One servo moves both eyebrows of a robot's face through a lever on its horn, and eleven levers are needed a year. The horn is 11.95 mm across with two M2 threads 8 mm apart, set square to the lever, and 18 mm from its axis the lever must hold a fixed 2 mm steel pin on which two links turn. It swings from 17° above level to 21° below, over a floor 13.5 mm under the axis, and the servo stalls at 0.18 N m.

At stall the lever pushes its pin sideways with 0.18 N m / 18 mm = 10 N, so strength is easy and a firm grip on the pin matters more. I cut the lever by laser from 4 mm 6061-T6 and ream the pin hole to 2 mm for a press fit; the thickness keeps the pin square.

A 14 mm hub covers the horn and has two 2.2 mm holes for its screws. The arm is 6.5 mm wide, which leaves 2.25 mm of metal beside the pin. Just outside the hub, 10 N × 11 mm gives about 4 MPa.

At the bottom of the swing the rounded tip reaches 9.7 mm below the axis, so it clears the floor by 3.8 mm. Over the full swing the pin rises 11.7 mm.

CAD program (build123d, mm):

```python
"""Servo crank."""

from collections import defaultdict, namedtuple
from build123d import *

Z = Vector(0, 0, 1)
SIDES, STANDING = (-1, 1), (Align.CENTER, Align.CENTER, Align.MIN)
HORN_SCREWS = 4
CRANK_T = 4
SERVO_CRANK = 18
LINK_PIN_D = 2
PITCH = {2: 0.4, 2.5: 0.45, 3: 0.5, 4: 0.7, 5: 0.8, 6: 1, 8: 1.25, 10: 1.5}
Drill = namedtuple("Drill", "at way d depth kind sink", defaults=("", 0))


def aim(at, way, across=None):
    return Plane(tuple(at), x_dir=across, z_dir=way).location


def drill(holes):
    patterns = defaultdict(list)
    for hole in holes:
        patterns[hole[2:]].append(aim(hole.at, hole.way))
    for (d, depth, kind, sink), places in patterns.items():
        with Locations(*places):
            Cylinder(d / 2, depth, align=STANDING, mode=Mode.SUBTRACT)
            if kind == "blind tap":
                Cylinder((d - PITCH[d]) / 2, depth + 3 * PITCH[d], align=STANDING, mode=Mode.SUBTRACT)
            if sink:
                Cone(sink / 2, 0, sink / 2, align=STANDING, mode=Mode.SUBTRACT)


def down(points, z, d, depth, kind="", sink=0):
    return [Drill((x, y, z), -Z, d, depth, kind, sink) for x, y, *_ in points]


SERVO_CRANK_HOLES = down([(SERVO_CRANK, 0)], CRANK_T, LINK_PIN_D, CRANK_T, "ream") + down([(0, s * HORN_SCREWS) for s in SIDES], CRANK_T, 2.2, CRANK_T)


def crank_blank(length, hub):
    with BuildSketch() as blank:
        Circle(hub / 2)
        with Locations((length / 2, 0)):
            SlotCenterToCenter(length, 6.5)
    return blank.sketch


blank = crank_blank(SERVO_CRANK, 14)
t = CRANK_T
holes = SERVO_CRANK_HOLES

with BuildPart() as piece:
    extrude(blank, t, dir=Z)
    drill(holes)

result = piece.part
```
